Behind this cover sits a flat 2.4 GHz antenna of a mine robot, 160 × 68 mm, with its face 11.5 mm in front of the mounting plane. The antenna stands on a steel back with a base of 180.6 × 92.4 mm. Two upturned flanges at its ends measure 194.6 mm over their outer faces and are 16 mm high and 80 mm wide. Each flange has two M3 threads, 58 mm apart and 11 mm from the mounting plane. The cover must pass radio waves, resist knocks and flame, and, in firedamp, hold no static charge if its face exceeds 10,000 mm². Two go on each robot, so 240 are made a year.

Radio rules out metal, and a face of 200 × 98 = 19,600 mm² rules out ordinary plastic. The cover is therefore moulded in a dissipative, flame-retardant polycarbonate blend without carbon, which would screen the antenna.

It is a plain tray, 22 mm deep, with walls of 2.5 mm. It slips over the steel flanges and leaves 8 mm of air in front of the antenna. The walls have 1° of draft so that it leaves the mould. Corners are cut by 7 mm and rounded, and the front edge has a 3 mm bevel, so there is no sharp corner to catch a knock.

Four countersunk M3 holes in the short ends meet the flange threads. The heads sit flush, and the screws also earth the cover to the steel. The sprue enters on the front, and its scar is drilled away to a dimple 3 mm wide and 1 mm deep.

CAD program (build123d, mm):

```python
"""Panel cover."""

import math
from functools import cache
from build123d import *

DRAFT = 1  # of the mouldings
PANEL_W = 200
PANEL_H = 98
PANEL_T = 22
PANEL_CUT = 7
PANEL_WALL = 2.5
PANEL_SCREW_PITCH = 58
PANEL_SCREW_DEPTH = 11
DOWN = (Align.CENTER, Align.CENTER, Align.MAX)
CLEAR = {3: 3.4, 4: 4.5, 5: 5.5, 6: 6.6, 8: 9, 10: 11, 12: 13.5}
X = Vector(1, 0, 0)
Y = Vector(0, 1, 0)
Z = Vector(0, 0, 1)
CUT = Mode.SUBTRACT


def face_at(origin, normal, x_dir=None):
    """A work plane at origin that faces along normal."""
    return Plane(origin=origin, z_dir=normal, x_dir=x_dir or (Y if abs(Vector(normal).normalized().X) > 0.9 else X))


def outline(*corners, on=Plane.XY):
    """A polygon; a third number rounds that corner."""
    with BuildSketch(on) as sketch:
        with BuildLine():
            Polyline(*[c[:2] for c in corners], close=True)
        make_face()
        for x, y, *radius in corners:
            if radius and radius[0]:
                fillet(sketch.vertices().sort_by_distance((x, y, 0))[0], radius[0])
    return sketch.sketch


def octagon(w, h, cut, on=Plane.XY):
    a, b = w / 2, h / 2
    return outline((a, cut - b), (a, b - cut), (a - cut, b), (cut - a, b), (-a, b - cut), (-a, cut - b), (cut - a, -b), (a - cut, -b), on=on)


def drill(spots, out, d, depth):
    """Round holes, from spots on a face whose normal is out."""
    with Locations(*[face_at(p, out) for p in spots]):
        Cylinder(d / 2, depth, align=DOWN, mode=CUT)


SLOPE = math.tan(math.radians(DRAFT))
PANEL_SEATS = [face_at((s * PANEL_W / 2, t * PANEL_SCREW_PITCH / 2, PANEL_SCREW_DEPTH), X * s) for s in (-1, 1) for t in (-1, 1)]
PANEL_DIMPLE = (24, PANEL_H / 2 - 10)


@cache
def panel_body(inset=0):
    grow = 2 * (SLOPE * (PANEL_SCREW_DEPTH - 4) - inset)
    with BuildPart() as body:
        with BuildSketch() as plan:
            add(octagon(PANEL_W + grow, PANEL_H + grow, PANEL_CUT - 0.6 * inset))
            fillet(plan.vertices(), 6 - inset)
        extrude(amount=PANEL_T - inset, taper=DRAFT)
        chamfer(body.faces().sort_by(Axis.Z)[-1].edges(), 3 - 0.6 * inset)
    return body.part


with BuildPart() as cover:
    add(panel_body())
    add(panel_body(PANEL_WALL), mode=CUT)
    for seat in PANEL_SEATS:
        with Locations(seat.offset(0.5)):
            CounterSinkHole(CLEAR[3] / 2, 3.9, PANEL_WALL + 1.5, counter_sink_angle=90)
    drill([(*PANEL_DIMPLE, PANEL_T)], Z, 3, 1)

result = cover.part
```
